A robot joint has a hollow motor shaft that turns at up to 3,200 rpm. Cables pass through it and must be shielded from it by a tube that turns with the joint's output, at 20 rpm.

From the shoulder in the output flange on which the tube stands:

- Output flange: seat 16.975 bore, 14 long.
- Motor shaft: bore 18 along most of the way.
- Ball bearing 17 × 23 × 4 in the shaft's tail, from 156 to 160.
- Magnetic encoder ring, bore 17.02, on the tube's far end. Its lip, 0.6 thick, lies on the end face.
- The encoder's read head is 164.5 from the shoulder and needs a gap of 0.5, within a tenth of that.
- The cables form a bundle 5.2 across, which twists inside by up to 270° each way.

Loads are only bearing drag and cable twist. Quantity: 300 a year.

Read head, gap and lip set the length: 164.5 − 0.5 − 0.6 = 163.4 mm. A tenth of the gap is 0.05, so the length is held to ±0.05 and both ends are ground after sawing.

The tube is cut from drawn stainless 304, 17.2 outside with a 1 mm wall. That is close enough to size for the outside to be ground straight to 16.995, with no turning of a long thin piece. Stainless also doesn't rust beside the cables and hardly disturbs the magnetic ring.

Ground to that size, the tube is 0.02 mm tight in the flange's seat, where retaining compound helps to hold it, and slips into the bearing and the ring. One diameter over the full length serves all three.

About 0.9 mm of wall is left. The bore is 15.2, and the fast shaft clears the outside by 0.5 mm all round. The edges are broken 0.2.

CAD program (CadQuery, mm):

```python
"""Cable tube large. Pressed with retaining compound into the output flange up to a shoulder, which lies at z = 3 here, and borne in the motor shaft's tail beside the output encoder's ring. It shields the harness."""

import cadquery as cq

TUBE_PLAY = 0.005

WEB = 12
SHIELD = 7
BRAKE = 14
ENCODER = 8
TUBE_STOP = 3
RING_LIP = 0.6

# z runs from the output face into the unit.
sensor_t = 14
gear_l = 67
wave = (29, 4, 4, 25)  # screw circles are (diameter, count, thread, screw length)
case_stack_l = 20
end_turn = 5
tube_d = 17
tube_stock = 17.2

gear_end = sensor_t + gear_l
web = gear_end + 2 * wave[2] + 1
stack = web + WEB + 1 + end_turn
motor_end = stack + case_stack_l + end_turn
case_end = motor_end + 5
shield = case_end + SHIELD
brake_end = shield + BRAKE
tube_end = brake_end + ENCODER - RING_LIP

outside = tube_d - TUBE_PLAY
inside = tube_stock - 2
lead = 0.2

result = (
    cq.Workplane("XY", origin=(0, 0, TUBE_STOP))
    .circle(outside / 2)
    .circle(inside / 2)
    .extrude(tube_end - TUBE_STOP)
    .faces("<Z or >Z")
    .edges()
    .chamfer(lead)
)
```
